- Job: back up the lower end of a music stand's post, where three braces pivot, and stop the sliding inner column at the bottom of its travel.
- Datum: the post's lower end. The post is steel tube, 30 mm outside and 27.6 mm inside.
- Three 5 mm rivets enter the post radially, 9 mm above the datum and 120° apart. Their tails are rolled to 7.5 mm across inside the post.
- Each brace pulls on its rivet with 145 N, just outside the post's wall.
- The column comes down on this part with up to 150 N. Its lower end is a plastic ring, flat from 22.6 to 26.2 mm in diameter, with two gaps of 5 mm. Every millimetre of height here costs stroke.
- Indoor use, damp storage.
- 50,000 a year.

The rivets stick out of a 1.2 mm wall and are pulled sideways, so they need a longer hold. A ring inside the post gives it.

I saw it from S235 tube, 27 mm outside with a 2 mm wall. It slips into the 27.6 mm bore, and each rivet is now held over 3.5 mm from the post's outside to the ring's bore. The three 5.2 mm holes are drilled in the same indexing jig as the post's, so that they line up.

The ring is 15 mm long. Its top edge stands about 2 mm above the rolled tails, so the column lands on a plain ring. That contact is about 108 mm², or 1.4 MPa at 150 N. More length would only take away stroke.

It is tumbled to remove burrs, then blackened.

CAD program (FreeCAD, mm):

```python
"""Liner."""

import FreeCAD as App
import Part
from FreeCAD import Vector

LINER_D, LINER_WALL, LINER_L = 27, 2, 15  # backs the post's rivets and stops the column
POST_RIVET_UP = 9
RIVET_HOLE = 5.2


def tube(d, wall, length):
    outer = Part.makeCylinder(d / 2, length)
    bore = Part.makeCylinder(d / 2 - wall, length)
    return outer.cut(bore)


d = LINER_D
wall = LINER_WALL
length = LINER_L

part = tube(d, wall, length)
rivet_hole = Part.makeCylinder(
    RIVET_HOLE / 2, d, Vector(0, 0, POST_RIVET_UP), Vector(0, -1, 0)
)
for angle in (0, 120, 240):
    part = part.cut(rivet_hole.rotated(Vector(0, 0, 0), Vector(0, 0, 1), angle))

result = part
Part.show(result)
```
